Each of the four ends of a robot track's two hollow beams has to be closed and made able to hold a heavy end plate, which carries the buffers. The beam is a steel tube 100 mm wide and 150 mm high outside, with 8 mm walls and 16 mm corner radii. The end plate's inner face lies 20 mm beyond the tube's end, and two M16 screws come through it on the tube's vertical centre line, 35 and 105 mm above its underside. When a runaway carriage strikes, the upper screw is pulled with up to 32 kN. The need is 480 a year.

The piece fills the 20 mm between tube and end plate, so it is a 20 mm plate of S235, which welds readily to the tube. Its outline is 90 × 140 mm, 5 mm inside the tube's outside all round. That step leaves room for a fillet weld that doesn't stand out beyond the beam, and the 11 mm corners follow the tube's own.

Two M16 threads go right through. Over 20 mm of thread, 32 kN shears about 0.75 × π × 16 × 20 = 754 mm² at 42 MPa, so no nut is needed inside the closed tube, where nobody could hold one. The blank is laser-cut. The threads are cut once the bed is welded, so that weld shrinkage doesn't shift them against the end plate.

The part in build123d (millimetres):

```python
"""Beam cap."""

from build123d import *

FOOT_T = 20
FOOT_Z = 30
BEAM_W = 100
BEAM_H = 150
BEAM_R = 16
BEAM_Z = FOOT_Z + FOOT_T
CAP_T, CAP_IN = 20, 5  # set in from the tube's outside, for the fillet weld
END_SCREW_ZS = (85, 155)

with BuildPart() as cap:
    with BuildSketch():
        with Locations((0, BEAM_H / 2)):
            RectangleRounded(BEAM_W - 2 * CAP_IN, BEAM_H - 2 * CAP_IN, BEAM_R - CAP_IN)
    extrude(amount=CAP_T)
    with Locations(*[(0, z - BEAM_Z) for z in END_SCREW_ZS]):
        Hole(16 / 2)

result = cap.part
```
